Mounting plate for what sits in the front of a reception robot's column.

- It lies on the front face of an 80 mm wide spine. Datum: the spine's middle line at its lower M4 threads; x across, z up, in mm.
- Spine threads: (±15, 0) and (±15, 98).
- Two speakers of 130 g, M4 screws at (±60, -95) and (±60, -59).
- Pillars to the front cover, M4, at (±46, -9) and (±60, 25).
- A camera bracket, M4, at (±53, 116) and (±53, 156).
- An audio board, M3, at (±58, 174) and (±58, 212), its back 10 in front of the spine.
- All of these are screwed on from the front, with the plate's back out of reach once fitted.
- Covers leave 90 each side of the middle; the deck lies at z -183.
- A visitor may lean on the cover: 100 N on one pillar.
- Yearly need: 3,000.

Sixteen fixings in one plane call for a flat plate. It is laser cut from 2 mm aluminium, 136 x 335 mm, which keeps at least 6 mm from any hole's centre to the edge.

Two millimetres hold fewer than three turns of M4 thread, and nobody can hold a nut behind the fitted plate. So twelve clinch nuts are pressed in from the back, and four clinched standoffs carry the board. The nuts stand 2 mm proud behind the plate. The innermost, at x 46, clears the spine's edge by 2 mm, so the plate still lies flat.

A 100 N push on the outermost pillar acts 20 mm outside the spine. Over 50 mm of plate that makes 2,000 / 33 = 60 MPa, which is safe.

Three windows of 60 x 70 mm take out 66 g. The bridges between them, 37 and 46 mm high, hold the spine's screws.

The model, in build123d:

```python
"""Column plate. z counts from the floor: the brief's datum lies at x 0, z 367. The front is -y, and the spine's front face lies at y -15."""

from build123d import *

M3, M4, M6, M8 = 3, 4, 6, 8  # thread sizes
CLEAR = {M3: 3.4, M4: 4.5, M6: 6.6, M8: 9}
WINDOW_Z = 421
SHEET_T = 2
STAND_FOOT = (53, 20)
STUD_D = 4.2
CLINCH_D = {M3: 4.2, M4: 5.4}
AUDIO_BOARD, AUDIO_Z = (124, 46, 116, 38), 560
SPINE_D = 40
SPINE_Y = 5
SPINE_FRONT = SPINE_Y - SPINE_D / 2
RIB_X = 15
FRONT_FIXINGS = (367, 465)
PLATE_W = 136
PLATE_SPAN = (250, 585)
FRONT_SCREWS = ((46, 358), (60, 392))
SPEAKER_X = 27
SPEAKER_Z = 290
SPEAKER_SCREWS = (33, 18)
UPPER_CAMERA_Z = 503


def mirrored(points):
    """Each point and its twin on the other side."""
    return [(side * x, *rest) for x, *rest in points for side in (1, -1)]


def holes(*groups):
    """Round holes in a sketch: each group is a diameter and its places."""
    with BuildSketch() as circles:
        for d, places in groups:
            with Locations(*places):
                Circle(d / 2)
    return circles.sketch


def grid(across, along, x=0, y=0):
    """The corners of a rectangle about a point, each once."""
    return list(dict.fromkeys((x + a * across / 2, y + b * along / 2) for b in (-1, 1) for a in (1, -1)))


def stand_feet(y):
    return grid(2 * STAND_FOOT[0], 2 * STAND_FOOT[1], 0, y)


def speaker_screws():
    return mirrored([(SPEAKER_X + SPEAKER_SCREWS[0], SPEAKER_Z + way * SPEAKER_SCREWS[1]) for way in (-1, 1)])


def column_nuts():
    return speaker_screws() + mirrored(FRONT_SCREWS) + stand_feet(UPPER_CAMERA_Z)


low, high = PLATE_SPAN
with BuildPart() as plate:
    with BuildSketch(Plane.XZ.offset(-SPINE_FRONT)):
        with Locations((0, (low + high) / 2)):
            RectangleRounded(PLATE_W, high - low, 5)
        with Locations((0, WINDOW_Z - 4), (0, UPPER_CAMERA_Z + 30), (0, SPEAKER_Z + 20)):
            RectangleRounded(60, 70, 10, mode=Mode.SUBTRACT)
        add(holes((CLEAR[M4], mirrored([(RIB_X, z) for z in FRONT_FIXINGS])), (STUD_D, grid(*AUDIO_BOARD[2:], 0, AUDIO_Z)), (CLINCH_D[M4], column_nuts())), mode=Mode.SUBTRACT)
    extrude(amount=SHEET_T)

result = plate.part
```
